- Joins a landing leg to the floor of a spray drone's body.
- Datum: where the leg's axis meets the floor's flat underside.
- The leg is an 18 mm tube that leans 23.3 degrees from the vertical. It must come out in the field with a hex key.
- Three M4 screws come down through the floor, evenly spaced on a 10 mm radius about the datum, one of them straight inboard.
- The underside of a plastic pan lies 9.5 mm below the floor. The socket passes its 43 mm hole, centred 2 mm outboard, and a rubber boot seals on it there, so it should be round at that height.
- In flight the tank hangs on the legs: up to 160 N of pull each.
- Landing: 37 kg at 1 m/s over four legs.
- Wet with pesticide.
- 1,200 a year.

The leg leans but the floor is level, so I turn the socket about the leg's axis and mill its top at 23.3 degrees. Bar of 6061-T6 suits both steps.

The head is 34 mm across. That leaves about 2.8 mm of metal outside the M4 threads, even where they slant toward the surface, and its slanted section, 37 mm long, passes the 43 mm hole. Above the leg's seat 17 mm stay solid, because the screw holes run 11 mm deep at a slant.

Below the head the barrel narrows to 24 mm, with a wall of about 3 mm. The seat is 18.1 mm and 33 mm deep, which gives the leg a long hold against bending on landing.

One 1.5 mm slit runs up to the seat's floor, and an M4 screw closes it. The screw passes 13 mm from the axis, outside the barrel, so the mouth has a 34 mm collar, 10 mm long, to hold it. One screw frees the leg here.

The model, in FreeCAD:

```python
"""Leg socket. The origin is the datum; z runs up the leg's axis, so the floor lies aslant, and x points outboard."""

import math
import FreeCAD as App
import Part
from FreeCAD import Vector

TAP_DRILL = {3: 2.5, 4: 3.3, 5: 4.2, 6: 5}
CLEAR = {3: 3.4, 4: 4.5, 5: 5.5}
TUBE_PLAY = 0.1
LEAD_IN = 0.5
SLIT = 1.5
GEAR_D = 18
LEG_LEAN = 23
LEG_SPLAY = 3.7
LEG_HEAD, LEG_HEAD_L, LEG_BARREL, LEG_CONE_L, LEG_FLOOR, LEG_SOCKET_L = 34, 21, 24, 27, 17, 50
LEG_COLLAR_L, LEG_PINCH_M, LEG_PINCH_X, LEG_PINCH_Y, LEG_PINCH_SEAT, LEG_SCREW_R = 10, 4, -13, 4, 7.5, 10
LEG_SAW_D, LEG_SAW_X, LEG_SAW_Z = 40, -25, 21  # the slit runs out in the saw's arc, at the seat's floor
LEG_TILT = math.degrees(math.acos(math.cos(math.radians(LEG_LEAN)) * math.cos(math.radians(LEG_SPLAY))))


def sin(degrees):
    return math.sin(math.radians(degrees))


def cos(degrees):
    return math.cos(math.radians(degrees))


def polar(r, angle):
    return Vector(r * cos(angle), r * sin(angle), 0)


class Bore:
    """A drilled hole. With tap, d is the thread and tap its depth."""

    def __init__(self, at, along, d, depth, tap=0, lead_in=0):
        self.at = at
        self.along = along
        self.d = d
        self.depth = depth
        self.tap = tap
        self.lead_in = lead_in


def drill(shape, bores):
    for bore in bores:
        start = bore.at - bore.along * 0.5
        d = TAP_DRILL[bore.d] if bore.tap else bore.d
        shape = shape.cut(Part.makeCylinder(d / 2, bore.depth + 0.5, start, bore.along))
        if bore.tap:
            shape = shape.cut(Part.makeCylinder(bore.d / 2, bore.tap + 0.5, start, bore.along))
        if bore.lead_in:
            shape = shape.cut(Part.makeCone(bore.d / 2 + bore.lead_in + 0.5, bore.d / 2 - 0.5, bore.lead_in + 1, start, bore.along))
    return shape


LEG_SCREWS = [polar(LEG_SCREW_R, a) for a in (60, 180, 300)]


def turned(points):
    """A solid of revolution about z from its outside profile."""
    outline = [(0, points[0][1]), *points, (0, points[-1][1]), (0, points[0][1])]
    face = Part.Face(Part.makePolygon([Vector(x, 0, z) for x, z in outline]))
    return face.revolve(Vector(0, 0, 0), Vector(0, 0, 1), 360)


LEG_FACE = App.Placement(Vector(0, 0, 0), App.Rotation(Vector(0, 1, 0), LEG_TILT))  # the face that lies against the floor's underside
LEG_PINCH_Z = LEG_COLLAR_L / 2 - LEG_SOCKET_L
LEG_PROFILE = [
    (LEG_HEAD / 2 - 0.5, -LEG_SOCKET_L), (LEG_HEAD / 2, 0.5 - LEG_SOCKET_L), (LEG_HEAD / 2, LEG_COLLAR_L - LEG_SOCKET_L), (LEG_BARREL / 2, LEG_COLLAR_L - LEG_SOCKET_L),
    (LEG_BARREL / 2, -LEG_CONE_L), (LEG_HEAD / 2, -LEG_HEAD_L), (LEG_HEAD / 2, LEG_HEAD / 4),
]
LEG_SOCKET_BORES = [
    Bore(LEG_FACE.multVec(at), LEG_FACE.Rotation.multVec(Vector(0, 0, -1)), 4, 11, tap=8) for at in LEG_SCREWS
]

socket = turned(LEG_PROFILE)

above = Part.makeBox(2 * LEG_HEAD, 2 * LEG_HEAD, LEG_HEAD, Vector(-LEG_HEAD, -LEG_HEAD, 0))
socket = socket.cut(above.transformed(LEG_FACE.toMatrix()))

saw_z = LEG_SAW_Z - LEG_SOCKET_L
saw_bottom = -LEG_SOCKET_L - LEG_SAW_Z
left, right = LEG_SAW_X - LEG_SAW_D / 2, LEG_SAW_X + LEG_SAW_D / 2
arc = Part.Arc(
    Vector(left, -SLIT / 2, saw_z),
    Vector(LEG_SAW_X, -SLIT / 2, saw_z + LEG_SAW_D / 2),
    Vector(right, -SLIT / 2, saw_z),
).toShape()
sides = Part.makePolygon([
    Vector(right, -SLIT / 2, saw_z),
    Vector(right, -SLIT / 2, saw_bottom),
    Vector(left, -SLIT / 2, saw_bottom),
    Vector(left, -SLIT / 2, saw_z),
])
slit = Part.Face(Part.Wire([arc, *sides.Edges])).extrude(Vector(0, SLIT, 0))
socket = socket.cut(slit)

socket = drill(socket, [
    Bore(Vector(0, 0, -LEG_SOCKET_L), Vector(0, 0, 1), GEAR_D + TUBE_PLAY, LEG_SOCKET_L - LEG_FLOOR, lead_in=LEAD_IN),
    Bore(Vector(LEG_PINCH_X, LEG_PINCH_Y + 0.5, LEG_PINCH_Z), Vector(0, 1, 0), LEG_PINCH_SEAT, LEG_HEAD / 2),
    Bore(Vector(LEG_PINCH_X, 0, LEG_PINCH_Z), Vector(0, 1, 0), CLEAR[LEG_PINCH_M], LEG_HEAD / 2),
    Bore(Vector(LEG_PINCH_X, 0, LEG_PINCH_Z), Vector(0, -1, 0), LEG_PINCH_M, LEG_HEAD / 2, tap=LEG_HEAD / 2),
    *LEG_SOCKET_BORES,
])

result = socket
Part.show(result)
```
